Base of a low lifting robot, 1,000 a year. Datum: floor, midway between the drive wheels; x across, y rearward, z up; mm.

- Body above: 526 x 764 at z 52, rounded ends, on M6 posts at (±236, ±119) and (±75, ±338).
- Rocker pins: 16 thick, at x ±191, y 85, z 66; rocker 34 wide with its bushes; 2.4 kN each.
- Front casters: plates at z 66, (±191, -262), four M6 on a 48 square; swing radius 46; 1.3 kN each, or 2.3 kN on one when the floor is twisted.
- Rear casters move with the rockers at (±191, 262); flat lids close over them at z 90.
- Wheels: 160 x 38, from x ±226 outward, axle z 80.
- Lift pedestals: 32 wide, on z 36 at x ±98; M8 at y ±141, 6 mm dowels at y ±155; 3.3 kN in all.
- Lift motor bracket: on z 36, M8 at (-35, -314) and (-35, -202); chain pull to 5.9 kN rearward.
- A camera looks down at the origin, through 50.
- Rocker stops: rubber buffers 25 across, on z 36, M6 at (±191, -70) and (±191, 171).
- Battery: 10.5 kg, on z 36, M6 at (±136, 193) and (±136, 313).
- Electric units and brackets: on z 36, M3 to M5; the computer on z 74, over the front caster at x -191, M4.
- Corner lights: on z 52, M4 at (±247, -180) and (±197, -334).
- Underside at least 15 above the floor.

The brief asks for many seats at different heights, true to each other, in one tray. I cast it in ductile iron in sand and mill only the seats, which carry 2.5 mm of stock, and the forks' cheeks, which carry 1.5 to 2.5 a side; most other walls have 2° of draft.

The floor is 6 mm thick, with its underside at z 20. It freezes first and can feed nothing, so ribs 11 wide rise to z 34 and lead metal to the bosses and pads.

The front casters screw into closed towers with 8 mm ceilings. Their wells are over 50 in radius, for the 46 swing. The rear ones rise and fall in open collars, each notched for its rocker. Three bosses carry each lid, and three points need no milling.

Each rocker pin sits in two cheeks, milled to 11 mm. A beam 8 thick, up to z 62, joins the two forks. A lug behind the motor's bracket takes the chain's pull through a bolt, so the bracket's screws need not hold it by friction.

The part in CadQuery (millimetres):

```python
"""Chassis."""

import math
import cadquery as cq

HALF_W, HALF_L = 263, 382  # at the foot of the white covers
END_R, CORNER_R = 620, 105
WALL = 3
EDGE_BREAK = 0.5  # on the cut edges that a hand meets
COVER_Z = 52
LENS_SCREWS = [(247, -180), (197, -334)]
ARCH_IN, ARCH_OUT, ARCH_X = 88, 97, 224  # ARCH_X: its inner edge, behind the whole tread
BUMPER_Z = 27
BUMPER_H = 23
POSTS = [(236, -119), (75, -338)]  # carry covers and decks, on each side of each end
POST_D = 14
POST_STUD = 11
PANEL_LUG_X = 150
PANEL_LUG_Z = 58
CLEARANCE, RIM_Z = 20, 50
FLOOR_T, RIB_Z, RIB_T, WELL_T, PAD_Z, CAST_DRAFT = 6, 34, 11, 7, 36, 2  # the ribs are wide enough to feed the bosses
STOCK = 2.5  # on the faces that are machined; the forks' cheeks have 1.5 to 2.5
RIBS_X, RIBS_Y = (98, 170), 146
BEAM_Y, BEAM_Z, BEAM_T = 171, 62, 8  # a deep rib from one rocker's fork to the other
CASTER_X, CASTER_Y, CASTER_H, CASTER_HOLES = 191, 262, 66, 48
TOWER_R, TOWER_Z, TOWER_HOLES = 58, 74, (38, 78)  # the front casters are screwed into closed towers
COLLAR_R, COLLAR_Z, NOTCH_W, NOTCH_Z = 50, 90, 28, 44  # the rear casters rise and fall in open collars
LID_SCREWS = [(34, -48), (-34, -48), (0, 59)]
FLOOR_WINDOW = 50
WHEEL_X = 226
ROCKER_X = CASTER_X
ROCKER_T = 18
ROCKER_BOSS = 32
PIVOT_Y, PIVOT_Z, PIVOT_D, PIVOT_R, FORK_T = 85, 66, 16, 16, 11
NOSE_Y = -70
CHAIN_PITCH = 12.7
MOTOR_TEETH = 15
SHAFT_TEETH = 25
DRIVE_LINKS = 46
SHAFT_Y, SHAFT_Z = 95.25, 88
PEDESTAL_X = 98
PEDESTAL_T = 32
PEDESTAL_SCREW_Y = 141
PEDESTAL_DOWEL_Y = 155
LIFT_MOTOR_Z = 106
MOUNT_X = -25
MOUNT_T = 20
MOUNT_FEET = 112
MOUNT_TAIL = 86
JACK_GAP, JACK_LUG = 16, (14, 18, 54)  # a bolt in its tail bears on a lug of the chassis and takes the chain's pull
BRACKET_SCREWS = (56, -341)
CAMERA_SCREWS = (26, 46)
BATTERY_Y = 253
BATTERY_SCREWS = (272, 120)
BOARD_AT = (-190, -152)
BOARD_HOLES = (90, 56)
CONTACTOR_AT, CONTACTOR_HOLES = (-229, 166), 54
PRECHARGE_AT, PRECHARGE_HOLES = (-40, 134), 40
CONVERTER_AT, CONVERTER_HOLES = (-113, -208), 70
SAFETY_AT, SAFETY_HOLES = (192, -149), 70
SPEAKER_AT, SPEAKER_HOLES = (120, -204), 50
PITCH = {3: 0.5, 4: 0.7, 5: 0.8, 6: 1, 8: 1.25, 10: 1.5}
CLEAR = {3: 3.4, 4: 4.5, 5: 5.5, 6: 6.6, 8: 9, 10: 11}
SINK = 2.24  # ISO 10642 head, in diameters


def sin(degrees):
    return math.sin(math.radians(degrees))


def cos(degrees):
    return math.cos(math.radians(degrees))


def tan(degrees):
    return math.tan(math.radians(degrees))


def both(points):
    """Each point and its twin across the middle."""
    return [(s * x, *rest) for x, *rest in points for s in (1, -1)]


def four(points):
    """Each point in all four quarters."""
    return [(x, s * y) for s in (1, -1) for x, y in both(points)]


def grid(size, at=(0, 0)):
    return [(at[0] + x, at[1] + y) for x, y in four([(size[0] / 2, size[1] / 2)])]


def pair(at, dx=0, dy=0):
    return [(at[0] + s * dx / 2, at[1] + s * dy / 2) for s in (-1, 1)]


def chain_span(n1, n2, links):
    """Distance between the axes of two sprockets that a chain of so many links joins."""
    r1, r2 = (CHAIN_PITCH / 2 / sin(180 / n) for n in (n1, n2))
    span = CHAIN_PITCH * links / 4
    for _ in range(20):
        a = math.asin((r1 - r2) / span)
        span = (links - n1 * (0.5 + a / math.pi) - n2 * (0.5 - a / math.pi)) * CHAIN_PITCH / 2 / math.cos(a)
    return span


DRIVE_SPAN = chain_span(SHAFT_TEETH, MOTOR_TEETH, DRIVE_LINKS)
DRIVE_SLOPE = math.degrees(math.asin((LIFT_MOTOR_Z - SHAFT_Z) / DRIVE_SPAN))
LIFT_MOTOR_Y = -SHAFT_Y - DRIVE_SPAN * cos(DRIVE_SLOPE)
FORK_GAP = ROCKER_BOSS + 2.4  # the rocker, two bush flanges and play
CASTERS = four([(CASTER_X, CASTER_Y)])
COLLARS, TOWERS = CASTERS[:2], CASTERS[2:]


def level(points, z):
    return [(x, y, z) for x, y in points]


def several(solids):
    """A workplane that holds all the solids."""
    return cq.Workplane().newObject(list(solids))


def placed(solid, points):
    """A copy of the solid at each point."""
    return cq.Workplane().pushPoints(points).eachpoint(lambda loc: solid.moved(loc))


def turned(profile):
    """The solid of a half section [(radius, z), ...] about the z axis."""
    return cq.Workplane("XZ").polyline(profile).close().revolve(360, (0, 0, 0), (0, 1, 0)).val()


def hole(d, depth, lead=0):
    """The tool for a hole down from the origin, with a lead-in chamfer or countersink."""
    return turned([(0, 0), (d / 2 + lead, 0), *[(d / 2, -lead)] * bool(lead), (d / 2, -depth), (0, -depth)])


def countersunk(m, depth):
    return hole(CLEAR[m], depth, (SINK * m - CLEAR[m]) / 2)


def tapped(m, depth):
    """A blind thread, and the core hole that runs three pitches past it."""
    core, end = round(m - PITCH[m], 1) / 2, depth + 3 * PITCH[m]
    return turned([(0, 0), (m / 2, 0), (m / 2, -depth), (core, -depth), (core, -end), (0, -end)])


def frustum(x, y, *rows):
    """A flat-faced block through level rectangles: height, width, length."""
    rings = [[(x + u * w / 2, y + v * l / 2, z) for u, v in ((1, 1), (-1, 1), (-1, -1), (1, -1))] for z, w, l in rows]
    sides = [[a[k - 1], a[k], b[k], b[k - 1]] for a, b in zip(rings, rings[1:]) for k in range(4)]
    faces = [cq.Face.makeFromWires(cq.Wire.makePolygon(corners, close=True)) for corners in (rings[0], rings[-1], *sides)]
    return cq.Solid.makeSolid(cq.Shell.makeShell(faces))


def barrel(w, l, end_r, corner_r, z=0):
    """Straight sides at x = w, crowned ends at y = l, round corners."""
    x, centre = w - corner_r, l - end_r
    y = centre + math.sqrt((end_r - corner_r) ** 2 - x**2)
    a = math.degrees(math.asin(x / (end_r - corner_r)))
    meet_x, meet_y = end_r * sin(a), centre + end_r * cos(a)
    mid_x, mid_y = x + corner_r * sin(45 + a / 2), y + corner_r * cos(45 + a / 2)
    return (
        cq.Workplane("XY", origin=(0, 0, z))
        .moveTo(w, -y)
        .lineTo(w, y)
        .threePointArc((mid_x, mid_y), (meet_x, meet_y))
        .threePointArc((0, l), (-meet_x, meet_y))
        .threePointArc((-mid_x, mid_y), (-w, y))
        .lineTo(-w, -y)
        .threePointArc((-mid_x, -mid_y), (-meet_x, -meet_y))
        .threePointArc((0, -l), (meet_x, -meet_y))
        .threePointArc((mid_x, -mid_y), (w, -y))
        .close()
    )


def plan(z, side):
    """The body's outline at height z, set in from the covers' foot."""
    return barrel(HALF_W - side, HALF_L - side, END_R - side, CORNER_R - side, z)


def rim(z0, z1, inset=0):
    """The chassis' outer face, which has a casting's draft."""
    return plan(z0, inset + 0.5 + (z0 - RIM_Z) * tan(CAST_DRAFT)).extrude(z1 - z0, taper=CAST_DRAFT)


def inside_end(x, depth):
    """A point so deep inside the front end's foot, square to the foot at x."""
    a = math.degrees(math.asin(x / END_R))
    return ((END_R - depth) * sin(a), END_R - HALF_L - (END_R - depth) * cos(a))


MOUNT_AT = (MOUNT_X - MOUNT_T / 2, LIFT_MOTOR_Y)
JACK_Y = LIFT_MOTOR_Y + MOUNT_TAIL + JACK_GAP  # the lug's face
BUFFER_SEATS = [(s * ROCKER_X, y) for s in (1, -1) for y in (BEAM_Y, NOSE_Y)]
PEDESTAL_DOWELS = four([(PEDESTAL_X, PEDESTAL_DOWEL_Y)])
FORKS = both([(ROCKER_X, PIVOT_Y)])
FORK_FLOOR, FORK_LEDGE = PIVOT_Z - PIVOT_R - 4, PIVOT_Z - 13  # how far down the cheeks are milled, inside and outside
CHEEK_X = (FORK_GAP + FORK_T) / 2
PIN_SCREWS = both([(ROCKER_X + CHEEK_X, PIVOT_Y)])  # set screws that keep the rockers' pins from turning
BUMPER_LEADS = [(50, -HALF_L), (-50, HALF_L)]
PAD_TAPS = {
    "pedestal": (8, four([(PEDESTAL_X, PEDESTAL_SCREW_Y)])),
    "mount": (8, pair(MOUNT_AT, dy=MOUNT_FEET)),
    "buffer": (6, BUFFER_SEATS),
    "battery": (6, grid(BATTERY_SCREWS, (0, BATTERY_Y))),
    "bracket": (5, four([(BRACKET_SCREWS[0] / 2, BRACKET_SCREWS[1])]) + pair((0, CAMERA_SCREWS[1]), dx=CAMERA_SCREWS[0])),
    "unit": (4, [place for unit_at, holes in ((CONTACTOR_AT, CONTACTOR_HOLES), (PRECHARGE_AT, PRECHARGE_HOLES), (CONVERTER_AT, CONVERTER_HOLES), (SAFETY_AT, SAFETY_HOLES), (SPEAKER_AT, SPEAKER_HOLES)) for place in pair(unit_at, dy=holes)]),
    "board": (3, grid(BOARD_HOLES[::-1], BOARD_AT)),
}
PAD_D, SEAT_D, FOOT_RING_D = 12, 27, 126
ROUND_PADS = [at for key in ("battery", "bracket", "unit", "board") for at in PAD_TAPS[key][1]]
MOUNT_TOE = MOUNT_FEET / 2 + 12
PEDESTAL_PAD_L = 44
PEDESTAL_PADS = [(x, y, PEDESTAL_T + 2, PEDESTAL_PAD_L) for x, y in four([(PEDESTAL_X, RIBS_Y)])]
MOUNT_PAD = (MOUNT_AT[0], (LIFT_MOTOR_Y - MOUNT_TOE + JACK_Y) / 2, MOUNT_T + 4, JACK_Y - LIFT_MOTOR_Y + MOUNT_TOE)
RIM_TAPS = [(6, POST_STUD + 2, four(POSTS)), (4, 10, both(LENS_SCREWS))]  # size, depth, places
PANEL_LUGS = four([inside_end(PANEL_LUG_X, WALL + 1.6 + PAD_D / 2)])
CASTER_SCREWS = [at for tower in TOWERS for at in grid((CASTER_HOLES, CASTER_HOLES), tower)]
TOWER_TAPS = grid(TOWER_HOLES, TOWERS[1])
LID_BOSSES = [(x + u, y + v) for x, y in COLLARS for u, v in LID_SCREWS]
CEILING_D, SPEAKER_PORT = 96, 22
DRAINS = four([(66, 205), (140, 70)])  # they also hold the casting on the machine
CASTER_WELL = [(TOWER_R - FLOOR_T, CLEARANCE), (TOWER_R - FLOOR_T - 1.5, CASTER_H - STOCK), (0, CASTER_H - STOCK)]


def mound(x, y, w, l, z0, z1, draft=CAST_DRAFT, cove=0):
    """A block of w by l at its top, which spreads toward its foot."""
    rows = [(z0, 2 * cove), (z0 + 0.3 * cove, 0.6 * cove), (z0 + cove, 0)][: 3 if cove else 1] + [(z1, 0)]
    return frustum(x, y, *((z, *(size + more + 2 * (z1 - z) * tan(draft) for size in (w, l))) for z, more in rows))


def boss(d, z0, z1, cove=0):
    """A drafted round boss of d at its top, with a cove at its foot."""
    r = d / 2 + (z1 - z0) * tan(CAST_DRAFT)
    foot = [(r + cove, z0), (r + 0.3 * cove, z0 + 0.3 * cove), (r - cove * tan(CAST_DRAFT), z0 + cove)] if cove else [(r, z0)]
    return turned([(0, z0), *foot, (d / 2, z1), (0, z1)])


def web(x, y, z0):
    """The thin floor freezes before a boss, so a web feeds the boss from the nearest rib or pedestal pad.."""
    lengthwise = RIBS_X if abs(y) > RIBS_Y else RIBS_X[1:]
    crosswise = (RIBS_Y + PEDESTAL_PAD_L / 2 if abs(abs(x) - PEDESTAL_X) < PEDESTAL_T / 2 else RIBS_Y, CASTER_Y)
    ends = [(x, math.copysign(v, y)) for v in crosswise] + [(math.copysign(u, x), y) for u in lengthwise]
    u, v = min(ends, key=lambda end: math.dist(end, (x, y)))
    return mound((x + u) / 2, (y + v) / 2, abs(x - u) or RIB_T, abs(y - v) or RIB_T, z0, RIB_Z, cove=2)


def chassis_casting():
    floor, fork_x = CLEARANCE + FLOOR_T, ROCKER_X - CHEEK_X
    lug_w, lug_l, lug_z = JACK_LUG

    ribs = several(mound(x, y, RIB_T, HALF_L - RIBS_Y, floor, RIB_Z, cove=2) for x, y in four([(RIBS_X[0], (HALF_L + RIBS_Y) / 2)])).combine()  # the pedestals bridge the middle
    ribs = ribs.union(several(mound(s * RIBS_X[1], 0, RIB_T, 2 * HALF_L, floor, RIB_Z, cove=2) for s in (1, -1)))
    ribs = ribs.union(several(mound(0, s * y, 2 * HALF_W, RIB_T, floor, RIB_Z, cove=2) for y in (RIBS_Y, CASTER_Y) for s in (1, -1)))
    ribs = ribs.union(mound((MOUNT_X - PEDESTAL_X) / 2, -RIBS_Y - 8, MOUNT_X + PEDESTAL_X, 28, floor, RIB_Z, cove=2))  # ties the lift motor's pad to a pedestal's
    ribs = ribs.union(several(mound(x, y, 40, 76, floor, RIB_Z) for x, y in four([(HALF_W - 14, CASTER_Y + 7)])))  # tie towers and collars to the rim, no higher than the ribs, so that they freeze with them
    ribs = ribs.union(several(mound(x, y, 14, WELL_T, floor, RIM_Z - 1) for x, y in both([(HALF_W - 9, LENS_SCREWS[0][1])])))  # and the lights' bosses
    ribs = ribs.union(several(mound(x, y, WELL_T, 34, floor, RIM_Z - 1) for x, y in both(LENS_SCREWS[1:])))
    ribs = ribs.union(placed(boss(FOOT_RING_D, floor, RIB_Z, cove=2), TOWERS + COLLARS))  # a ring at the foot joins the ribs round each tower and collar
    ribs = ribs.union(several(web(x, y, floor) for x, y in ROUND_PADS + BUFFER_SEATS + four(POSTS) + PANEL_LUGS))
    ribs = ribs.union(several(mound(x, y, HALF_W - ARCH_X + 6, WELL_T, floor, RIM_Z - 0.5, cove=3) for x, y in four([((HALF_W + ARCH_X) / 2 - 3, ARCH_OUT - WELL_T / 2)])))  # with the arches, these keep the tyres' spray in their wells
    ribs = ribs.intersect(rim(CLEARANCE, RIM_Z, 3))

    inside = [plan(z, FLOOR_T + inset).val() for z, inset in ((floor, 4), (floor + 3, 1), (RIM_Z + 1, 0))]
    body = rim(CLEARANCE, RIM_Z).cut(several([cq.Solid.makeLoft(inside, True)]))
    body = body.union(ribs)
    body = body.union(mound(0, BEAM_Y, 2 * fork_x, BEAM_T, floor, BEAM_Z, cove=3))
    reach = CASTER_Y - COLLAR_R + 6 - PIVOT_Y
    body = body.union(several(mound(x, y, BEAM_T, reach, floor, BEAM_Z, cove=3) for x, y in both([(fork_x, PIVOT_Y + reach / 2)])))

    body = body.union(placed(boss(2 * TOWER_R - 3, floor, TOWER_Z, cove=3), TOWERS))
    body = body.cut(placed(turned([(0, CLEARANCE), *CASTER_WELL]), TOWERS))

    body = body.union(placed(boss(PAD_D, floor, COLLAR_Z, cove=2), LID_BOSSES))  # a lid stands on three, so they stay as cast
    body = body.union(placed(boss(2 * TOWER_R - 1, floor, COLLAR_Z - 1, cove=3), COLLARS))
    bore = turned([(0, CLEARANCE), (COLLAR_R, CLEARANCE), (COLLAR_R + 1.8, COLLAR_Z + STOCK), (0, COLLAR_Z + STOCK)])
    body = body.cut(placed(bore, COLLARS))
    notch = frustum(0, -COLLAR_R, (NOTCH_Z, NOTCH_W, 30), (COLLAR_Z, NOTCH_W + 3, 30))
    body = body.cut(placed(notch, COLLARS))  # for the rocker's arm

    body = body.union(placed(boss(PAD_D, floor, PAD_Z, cove=2), ROUND_PADS))
    body = body.union(placed(boss(SEAT_D, floor, PAD_Z, cove=3), BUFFER_SEATS))
    for d, places in ((POST_D, four(POSTS)), (PAD_D, both(LENS_SCREWS))):
        body = body.union(placed(boss(d, floor, COVER_Z, cove=2), places))
    body = body.union(placed(boss(PAD_D, floor, PANEL_LUG_Z, cove=2), PANEL_LUGS))
    body = body.union(several(mound(*pad, floor, PAD_Z) for pad in (*PEDESTAL_PADS, MOUNT_PAD)))
    body = body.union(mound(MOUNT_AT[0], JACK_Y + (lug_l - STOCK) / 2, lug_w, lug_l + STOCK, floor, lug_z))

    cheek = [(floor, FORK_T + 6, 2 * PIVOT_R + 12), (PIVOT_Z + 7, FORK_T + 3.6, 2 * PIVOT_R), (PIVOT_Z + PIVOT_R, FORK_T + 3, PIVOT_R)]
    body = body.union(several(frustum(*place, *cheek) for fork in FORKS for place in pair(fork, dx=2 * CHEEK_X)))  # two cheeks carry each rocker's pin

    well = [(CLEARANCE - 1, 80, 132), (RIM_Z + 1, 83, 2 * ARCH_IN - 4)]  # the wheel and its rocker dip through the floor
    dip = 2 * (WHEEL_X - ROCKER_X) + ROCKER_T + 8
    wells = [frustum(s * (WHEEL_X + 38), 0, *well) for s in (1, -1)]
    dips = [mound(s * WHEEL_X, 0, dip, 64, CLEARANCE - 1, floor + 1, -CAST_DRAFT) for s in (1, -1)]
    body = body.cut(several(wells + dips))

    window = turned([(0, CLEARANCE), (FLOOR_WINDOW / 2, CLEARANCE), (FLOOR_WINDOW / 2 + 0.3, floor), (0, floor)])
    return body.cut(several([window]))


body = chassis_casting()

ceiling = cq.Workplane("XY", origin=(0, 0, CASTER_H - 2 * STOCK)).pushPoints(TOWERS).circle(CEILING_D / 2).extrude(2 * STOCK)
body = body.cut(ceiling)

fork_top = PIVOT_Z + 20
gaps = cq.Workplane("XY", origin=(0, 0, FORK_FLOOR)).pushPoints(FORKS).rect(FORK_GAP, 50).extrude(fork_top - FORK_FLOOR)
body = body.cut(gaps)
ledges = [at for fork in FORKS for at in pair(fork, dx=FORK_GAP + 2 * FORK_T + 6)]
body = body.cut(cq.Workplane("XY", origin=(0, 0, FORK_LEDGE)).pushPoints(ledges).rect(6, 50).extrude(fork_top - FORK_LEDGE))

jack_face = cq.Workplane("XY", origin=(MOUNT_AT[0], JACK_Y - 5, PAD_Z)).rect(MOUNT_T, 10).extrude(BEAM_Z - PAD_Z)
body = body.cut(jack_face)

pin_l = FORK_GAP + 2 * FORK_T + 2
body = body.cut(several(cq.Solid.makeCylinder(PIVOT_D / 2, pin_l, cq.Vector(x - pin_l / 2, y, PIVOT_Z), cq.Vector(1, 0, 0)) for x, y in FORKS))

through = [*PAD_TAPS.values(), (6, PEDESTAL_DOWELS), (SPEAKER_PORT, [SPEAKER_AT]), (CLEAR[6], DRAINS), (4, TOWER_TAPS)]
body = body.cut(several(cq.Solid.makeCylinder(d / 2, TOWER_Z if places is TOWER_TAPS else PAD_Z, cq.Vector(x, y, 0)) for d, places in through for x, y in places))

body = body.cut(placed(hole(5, PIVOT_R), level(PIN_SCREWS, PIVOT_Z + PIVOT_R)))
for m, depth, places in RIM_TAPS:
    body = body.cut(placed(tapped(m, depth), level(places, COVER_Z)))
body = body.cut(placed(tapped(5, 14), level(LID_BOSSES, COLLAR_Z)))
body = body.cut(placed(countersunk(6, TOWER_Z - CASTER_H), level(CASTER_SCREWS, TOWER_Z)))
body = body.cut(several(cq.Solid.makeCylinder(3, 14, cq.Vector(x, y, BUMPER_Z + BUMPER_H / 2), cq.Vector(0, -y, 0)) for x, y in BUMPER_LEADS))

body = body.edges("<Z").chamfer(EDGE_BREAK)  # the underside, by which the robot is handled

result = body
```
